Design the wrist body of a palletizing robot. Datum: the level pitch axis, at the arm's mid-plane.

- Pitch reducer: its output face lies 85 mm toward the motor side; pilot 176, twelve M10 on 148, and a Ø10 dowel 56 mm behind the axis. The pitch motor's face is 30 mm further out; pilot 110, four M8 on 130.
- The forearm's tip, Ø248, swings through 180° beside that joint.
- Vertical turning axis: 280 mm forward. Its reducer case bolts up against a face 165 mm below datum; pilot 202, sixteen M8 on 222. A hollow gear above it runs in a Ø95 bearing.
- Upright motor: 386 mm forward, 77 toward the motor side, face 20 below datum; pilot 110, four M8 on 130.
- Cable tube: Ø65, down through the hollow gear; its flange sits 20 mm below datum, on four M5 on 84.
- Cable bracket: 270 mm forward, 134 toward the far side, 44 below datum; two M8, 60 apart.
- Zero gauge: M8 × 1, 81 mm behind the pitch axis and 116 above it; its seat lies 115 toward the motor side.

The tool flange carries 180 kg, with up to 1 g sideways. Pitch torque peaks at 3.1 kN m. The gears run in oil; outside are dust and water. Weight here loads every other axis. 500 a year.

Two gear axes at right angles must stay true to each other while 180 kg hangs from them, so one body holds both. A356 keeps it light, and sand casting allows an oil room inside at 500 a year.

It is cast upright over two cores. One forms the gear room and hollows the neck, which stays a closed box and so resists the twist of sideways loads. The other forms the motor's recess and the forearm's space, 132 mm in radius round a 124 mm tip.

The wall between pitch motor and reducer is 30 mm. Its twelve screws are sunk 13 mm, so the motor's flange clears their heads. At 36 kN each, their friction holds 12 × 36 × 0.12 × 0.074 m = 3.8 kN m. Bare screw heads would press about 340 MPa into the aluminium; seats for 20 mm hard washers bring that to 165.

Pilots and gear bores are machined. Pads take a cable bracket and a zero gauge.

The model, in FreeCAD:

```python
"""Swing frame. The origin is the brief's datum; -x is forward and -y the motor side. A5 is the pitch axis, A6 the vertical turning axis."""

import math
import FreeCAD as App
import Part
from FreeCAD import Vector


def facing(origin, rotation):
    """A plane at origin, as a placement whose z axis is the plane's normal."""
    return App.Placement(Vector(*origin), rotation)


def polar(radius, angle, x=0, y=0):
    return (x + radius * math.cos(math.radians(angle)), y + radius * math.sin(math.radians(angle)))


def circle_of(diameter, count, start=0):
    return [polar(diameter / 2, start + 360 * k / count) for k in range(count)]


UP = App.Rotation()
FAR = App.Rotation(Vector(1, 0, 0), -90)
NEAR = App.Rotation(Vector(1, 0, 0), 90)
WRIST_OUT = 280
WRIST_DOWN = 250
DRAFT, STOCK = 1.5, 4  # castings: degrees from the parting, and machining stock
EASY_PLAY = 0.2
CORD = 3
CORD_ROOM = 2.4
TUBE_GLAND = 3.6
PITCH = {3: 0.5, 4: 0.7, 5: 0.8, 6: 1, 8: 1.25, 10: 1.5, 12: 1.75, 16: 2, 20: 2.5, 24: 3}
CLEAR = {3: 3.4, 4: 4.5, 5: 5.5, 6: 6.6, 8: 9, 10: 11, 12: 13.5, 16: 17.5, 20: 22, 24: 25}
HEAD = {3: (5.5, 2.5), 4: (7, 3), 5: (8.5, 4), 6: (10, 5), 8: (13, 6), 10: (16, 8), 12: (18, 10), 16: (24, 14)}  # ISO 4762 head and key
WRIST_MOTOR = dict(thick=12, pilot=110, pcd=130, m=8, screw=25)
REDUCERS = {
    "A5": dict(hub=176, hub_bolts=(148, 12, 10, 40), motor_z=-30),
    "A6": dict(pilot=202, case_z=(6, 14, 63, 78), sunk=(0, 0), case_bolts=(222, 16, 8, 65), offset=(1.5, 46, 128), motor_z=208),
}
DOWEL, DOWEL_LENGTH = 10, 24  # ISO 2338 h8, bonded into each carrier face
FACE_RINGS = {"A5": 74}  # bores of the O-rings that keep the oil behind the carriers' faces
DATUM_BORES = {"A5": 66}  # milled through with the pilot on one side and probed for that on the other, so that the sun runs true in its planets
HOLLOWS = {"A6": dict(bearing=(75, 95, 10), bearing_z=178, tube=(65, 60), pcd=84, motor_angle=216, motor_turn=126)}
A5_FACE = -85
FLANGE_THICK = 22
A5_IN_WRIST = facing((0, A5_FACE, 0), FAR)
A6_IN_WRIST = facing((-WRIST_OUT, 0, FLANGE_THICK - WRIST_DOWN), UP)
GAUGES = {"A5": (142, 55)}  # each cartridge's seat about its axis: radius and angle
CAP = (28, 19)
PROBE = 60
PROBE_GAP = 2
NOTCH = (12, 16)
FOREARM_TIP = 248
WRIST_RING, WRIST_RING_Y, WRIST_PARTING = 244, -130, -16
BRACKET_SCREWS = [(-30, 0), (30, 0)]


def offset(plane, z):
    """The plane moved along its normal."""
    return plane * App.Placement(Vector(0, 0, z), App.Rotation())


def flipped(plane, z=0):
    """The plane at height z over plane, looking the other way."""
    return plane * App.Placement(Vector(0, 0, z), App.Rotation(Vector(1, 0, 0), 180))


def spun(plane, angle, x=0, y=0):
    """The plane moved to (x, y) in itself and turned about its normal."""
    return plane * App.Placement(Vector(x, y, 0), App.Rotation(Vector(0, 0, 1), angle))


def radial(plane, angle, radius, z):
    """A plane on a barrel about the normal of plane, looking outward."""
    return spun(plane, angle) * App.Placement(Vector(radius, 0, z), App.Rotation(Vector(0, 1, 0), 90))


def side_view(y):
    """The plane across the arm at y, in which a sketch has x to the rear and z up; it looks toward -y."""
    return facing((0, y, 0), NEAR)


def rectangle(width, height, radius=0, x=0, y=0):
    return [(x + i * width / 2, y + j * height / 2, radius) for i, j in ((-1, -1), (1, -1), (1, 1), (-1, 1))]


def outline(corners, z=0):
    """A closed wire at height z through corners (x, y) or (x, y, radius)."""
    points, arcs = [Vector(c[0], c[1], z) for c in corners], []
    for k, corner in enumerate(corners):
        here, radius = points[k], corner[2] if len(corner) > 2 else 0
        if not radius:
            arcs.append((here,))
            continue
        back = (points[k - 1] - here).normalize()
        on = (points[(k + 1) % len(points)] - here).normalize()
        half = back.getAngle(on) / 2
        leg = radius / math.tan(half)
        arcs.append((here + back * leg, here + (back + on).normalize() * (radius / math.sin(half) - radius), here + on * leg))
    edges = []
    for arc, following in zip(arcs, arcs[1:] + arcs[:1]):
        if len(arc) > 1:
            edges.append(Part.Arc(*arc).toShape())
        if (arc[-1] - following[0]).Length > 1e-6:
            edges.append(Part.LineSegment(arc[-1], following[0]).toShape())
    return Part.Wire(edges)


def inset(corners, amount):
    """The corners (x, y, radius) of a convex outline, moved inward by amount."""
    points, moved = [Vector(c[0], c[1], 0) for c in corners], []
    for k, corner in enumerate(corners):
        here = points[k]
        back = (points[k - 1] - here).normalize()
        on = (points[(k + 1) % len(points)] - here).normalize()
        half = back.getAngle(on) / 2
        point = here + (back + on).normalize() * (amount / math.sin(half))
        moved.append((point.x, point.y, corner[2] - amount))
    return moved


def prism(corners, plane, height):
    solid = Part.Face(outline(corners)).extrude(Vector(0, 0, height))
    return solid.transformed(plane.toMatrix())


def turned(profile, plane):
    """The solid that a profile of corners (r, z) sweeps about the normal of plane."""
    solid = Part.Face(outline(profile)).revolve(Vector(0, 0, 0), Vector(0, 1, 0), 360)
    return solid.transformed((plane * App.Placement(Vector(0, 0, 0), NEAR)).toMatrix())


def holes(plane, spots, d, depth, tap=0, tap_depth=0):
    """Drills for holes into the face on plane."""
    thread = [(tap / 2, -1), (tap / 2, tap_depth), (d / 2, tap_depth)] if tap else [(d / 2, -1)]
    profile = [(0, -1), *thread, (d / 2, depth), (0, depth + 0.3 * d)]
    return [turned(profile, flipped(spun(plane, 0, *spot))) for spot in spots]


def tapped(plane, spots, m, length, pitch=None, depth=None):
    """Tapped holes; blind ones are drilled three pitches deeper than the thread."""
    pitch = pitch or PITCH[m]
    return holes(plane, spots, round(m - pitch + 0.01, 1), depth or length + 3 * pitch, m, length)


def seat_cut(plane, d, height, lead=0):
    """A round machined recess: its floor, diameter, height and lead-in chamfer."""
    r = d / 2
    mouth = [(r, height - lead), (r + lead + 0.5, height + 0.5)] if lead else [(r, height + 0.5)]
    return turned([(0, 0), (r, 0), *mouth, (0, height + 0.5)], plane)


def drafted(corners, plane, above, below=0, edge=4):
    """A pad that leans in from its outline on the parting plane, to one side or both, with rounded edges."""
    halves = []
    for height in (above, -below):
        if height:
            lean = abs(height) * math.tan(math.radians(DRAFT))
            half = Part.makeLoft([outline(corners), outline(inset(corners, lean), height)], True, True)
            rim = [e for e in half.Edges if abs(e.CenterOfMass.z - height) < 1e-3]
            halves.append(half.makeFillet(edge, rim))
    pad = halves[0].fuse(halves[1]).removeSplitter() if len(halves) > 1 else halves[0]
    return pad.transformed(plane.toMatrix())


def hub_spots(unit):
    return circle_of(*unit["hub_bolts"][:2])


def dowel_spot(unit):
    """On +x, inside the carrier's bolt circle."""
    return [(unit["hub_bolts"][0] / 2 - HEAD[unit["hub_bolts"][2]][0] / 2 - DOWEL, 0)]


def motor_plane(axis, seat):
    """The face that an axis's motor stands on, looking toward the motor; seat is its reducer's plane."""
    unit = REDUCERS[axis]
    if axis == "A6":
        module, pinion, wheel = unit["offset"]
        hollow = HOLLOWS[axis]
        return spun(offset(seat, unit["motor_z"]), hollow["motor_turn"], *polar(module * (pinion + wheel) / 2, hollow["motor_angle"]))
    return spun(flipped(seat, unit["motor_z"]), 180)


def motor_seats(axis, seat, face_d):
    plane = motor_plane(axis, seat)
    return [seat_cut(plane, face_d, STOCK + 1), seat_cut(offset(plane, -4 - CORD_ROOM), WRIST_MOTOR["pilot"], 4 + CORD_ROOM, 1)]


def motor_holes(axis, seat):
    motor = WRIST_MOTOR
    return tapped(motor_plane(axis, seat), circle_of(motor["pcd"], 4, 45), motor["m"], motor["screw"] - motor["thick"] + 3)


def case_seats(axis, seat, face_d):
    """The face and the pilot bore for a reducer's case."""
    unit = REDUCERS[axis]
    face = flipped(seat, unit["case_z"][2])
    return [seat_cut(face, face_d, STOCK + 1), seat_cut(offset(face, -16), unit["pilot"], 16, 1)]


def hub_seats(axis, seat, height):
    """The pilot bore for a reducer's carrier, and the recess for the O-ring in its floor."""
    return [seat_cut(seat, REDUCERS[axis]["hub"], height, 1), seat_cut(offset(seat, -CORD_ROOM), FACE_RINGS[axis] + 2 * CORD, CORD_ROOM)]


def datum_bore(axis, face, length):
    return seat_cut(offset(face, -length), DATUM_BORES[axis], length)


def case_room(axis, *beyond):
    """The profile of the cored oil room round a reducer, in that reducer's plane: stock at the pilot, then a relief and the corners given."""
    unit = REDUCERS[axis]
    r, z = unit["pilot"] / 2, unit["case_z"][2]
    return [(0, z - 50), (r - STOCK, z - 50), (r - STOCK, z + 10), (r + 3, z + 17), *beyond]


def case_holes(axis, seat):
    unit = REDUCERS[axis]
    pcd, count, m, length = unit["case_bolts"]
    case_z, sunk = unit["case_z"], unit["sunk"]
    return tapped(flipped(seat, case_z[2]), circle_of(pcd, count, sunk[1]), m, length - case_z[2] + case_z[1] + sunk[0] + 4)


def hub_holes(axis, seat, wall):
    unit = REDUCERS[axis]
    return holes(seat, hub_spots(unit), CLEAR[unit["hub_bolts"][2]], wall + 1) + holes(seat, dowel_spot(unit), DOWEL, DOWEL_LENGTH / 2)


def oil_holes(planes, wall):
    """M18 x 1.5 ports through a wall."""
    return [h for plane in planes for h in tapped(plane, [(0, 0)], 18, 16, 1.5, wall)]


def cartridge_holes(plane, wall):
    return tapped(plane, [(0, 0)], 8, 12, 1, wall)


def gauge_span(probe=PROBE):
    """From the seat of a cartridge to that of its notch."""
    return probe + PROBE_GAP + NOTCH[1]


def hollow_seats(axis, seat):
    """The seat of the centre gear's upper bearing with its relief, from below; the recess for the cable tube's O-ring and its bore, from above."""
    hollow, top = HOLLOWS[axis], REDUCERS[axis]["motor_z"]
    inner, outer, width = hollow["bearing"]
    tube = hollow["tube"][0]
    floor = flipped(seat, hollow["bearing_z"] + width)
    return [seat_cut(floor, outer, width + 3, 1), seat_cut(offset(floor, -2), (inner + outer) / 2 + 2, 2),
            seat_cut(offset(seat, top - TUBE_GLAND), tube - EASY_PLAY + 2 * CORD_ROOM, TUBE_GLAND),
            seat_cut(offset(seat, top - 20), tube, 20 - TUBE_GLAND)]


def hollow_room(axis):
    """The cored way from the centre gear up through those seats."""
    hollow, top = HOLLOWS[axis], REDUCERS[axis]["motor_z"]
    bearing_z = hollow["bearing_z"]
    seat, bore, floor = hollow["bearing"][1] / 2 - STOCK, hollow["tube"][0] / 2, bearing_z + hollow["bearing"][2] - 3
    return [(seat, bearing_z - 3), (seat, floor), (bore + 3, floor), (bore + 3, top - 19), (bore - STOCK, top - 12), (bore - STOCK, top + 50), (0, top + 50)]


def tube_spots(axis):
    return circle_of(HOLLOWS[axis]["pcd"], 4, 45)


FOREARM_NOTCH_Y = -37
WRIST_PAD, WRIST_BRACKET = offset(A6_IN_WRIST, REDUCERS["A6"]["motor_z"]), facing((-WRIST_OUT + 10, 134, -44), FAR)
WRIST_GAUGE = spun(side_view(FOREARM_NOTCH_Y - gauge_span()), 0, *polar(*GAUGES["A5"]))
WRIST_FILLER = radial(A6_IN_WRIST, 145, 130, 156)  # the oil of A6 goes in here
A5_COUNTERBORE, A5_WASHER = 13, (20, 10.5, 2)  # hard washers spread 36 kN a screw on the aluminium, to 165 MPa
NECK_ROOM = [(-270, -127, 14), (-150, -127, 30), (-102, -114, 14), (-144, -55, 14), (-270, -55, 14)]
SWING_ROWS = [(-160, 122.7, -163, 16.5), (-150, 123.5, -138, 17), (-140, 124.3, -113, 17.5), (-130, 125, -90, 18), (-105, 126.6, -49, 19), (-80, 128, -25, 20)]  # height, radius, tail and its radius


def teardrop(z, radius, tail_x, tail_r):
    """A level section of the swing frame: the A6 housing, drawn out toward the A5 ring."""
    tail = (tail_x, WRIST_RING_Y + 26)
    span = math.hypot(tail[0] + WRIST_OUT, tail[1])
    heading, spread = math.degrees(math.atan2(tail[1], tail_x + WRIST_OUT)), math.degrees(math.acos((radius - tail_r) / span))
    big = [Vector(*polar(radius, heading + a, -WRIST_OUT), z) for a in (spread, 180, -spread)]
    small = [Vector(*polar(tail_r, heading + a, *tail), z) for a in (-spread, 0, spread)]
    return Part.Wire([Part.Arc(*big).toShape(), Part.LineSegment(big[2], small[0]).toShape(),
                      Part.Arc(*small).toShape(), Part.LineSegment(small[2], big[0]).toShape()])


def swing_skin():
    bottom, r, gauge = A6_IN_WRIST.Base.z + REDUCERS["A6"]["case_z"][2] - STOCK, WRIST_RING / 2, WRIST_GAUGE.Base
    rows = [(bottom, 122, -185, 16), *SWING_ROWS, (WRIST_PARTING, 131, 0, 22)]
    skin = Part.makeLoft([teardrop(*row) for row in rows], True, False, False, 8)
    parts = [
        turned([(0, -126), (52, -126, 14), (62, -60, 100), (80, -26, 30), (82, STOCK), (0, STOCK)], motor_plane("A6", A6_IN_WRIST)),
        turned([(0, WRIST_RING_Y - A5_FACE), (r - 2, WRIST_RING_Y - A5_FACE, 8), (r, 5, 2), (0, 5)], A5_IN_WRIST),
        drafted(rectangle(134, 50, 10, WRIST_BRACKET.Base.x, WRIST_BRACKET.Base.y + STOCK - 25), facing((0, 0, WRIST_PARTING), UP), 0, 46),
        drafted(rectangle(32, 36, 10, gauge.x, gauge.y + 13.5), facing((0, 0, gauge.z - 50), UP), 64, edge=8),  # the ear of the cartridge
    ]
    for part in parts:
        skin = skin.fuse(part).removeSplitter()
    return skin


def swing_rooms():
    """The motor recess and bore of A5 with the room for the forearm; the A6 gear room, whose lobes leave the neck a closed box"""
    gear_room = turned(case_room("A6", (REDUCERS["A6"]["pilot"] / 2 + 9, HOLLOWS["A6"]["bearing_z"] - 3, 15), *hollow_room("A6")), A6_IN_WRIST)
    lobes = [
        turned([(0, -100), (42, -100, 5), (42, 52), (0, 52)], motor_plane("A6", A6_IN_WRIST)),
        drafted(NECK_ROOM, side_view(-74), 30, 30, edge=10),
        turned([(0, -112), (62, -112, 20), (62, -58, 12), (0, -58)], facing((-206, -20, 0), UP)),
    ]
    for lobe in lobes:
        gear_room = gear_room.fuse(lobe).removeSplitter()
    floor = REDUCERS["A5"]["motor_z"] - STOCK
    face = WRIST_RING_Y - A5_FACE
    recess = turned([(0, -100), (130, -100), (130, face + 0.5), (99, face + 0.5), (98, floor, 4), (30, floor), (30, 5),
                     (FOREARM_TIP / 2 + 8, 5, 18), (FOREARM_TIP / 2 + 8, 240), (0, 240)], A5_IN_WRIST)
    return [gear_room, recess]


def swing_seats():
    unit, motor = REDUCERS["A5"], motor_plane("A5", A5_IN_WRIST)
    return [*case_seats("A6", A6_IN_WRIST, 330), *hollow_seats("A6", A6_IN_WRIST), *motor_seats("A6", A6_IN_WRIST, 170), seat_cut(WRIST_PAD, 108, STOCK + 1),
            *motor_seats("A5", A5_IN_WRIST, 186), *hub_seats("A5", A5_IN_WRIST, 5), datum_bore("A5", A5_IN_WRIST, 26), seat_cut(WRIST_GAUGE, CAP[0] + 2, STOCK),
            *(seat_cut(spun(offset(motor, -A5_COUNTERBORE), 0, *spot), A5_WASHER[0] + 1, A5_COUNTERBORE) for spot in hub_spots(unit))]


def swing_holes():
    return (case_holes("A6", A6_IN_WRIST) + motor_holes("A6", A6_IN_WRIST) + tapped(WRIST_PAD, tube_spots("A6"), 5, 13) + motor_holes("A5", A5_IN_WRIST)
            + hub_holes("A5", A5_IN_WRIST, -REDUCERS["A5"]["motor_z"] - A5_COUNTERBORE) + tapped(WRIST_BRACKET, BRACKET_SCREWS, 8, 14)
            + cartridge_holes(WRIST_GAUGE, 32) + oil_holes([WRIST_FILLER], 26))


frame = swing_skin()
frame = frame.cut(swing_rooms()).removeSplitter()
frame = frame.cut(prism(rectangle(150, 70, 10), WRIST_BRACKET, 6)).removeSplitter()
frame = frame.cut(swing_seats()).removeSplitter()
frame = frame.cut(swing_holes()).removeSplitter()

result = frame
Part.show(result)
```
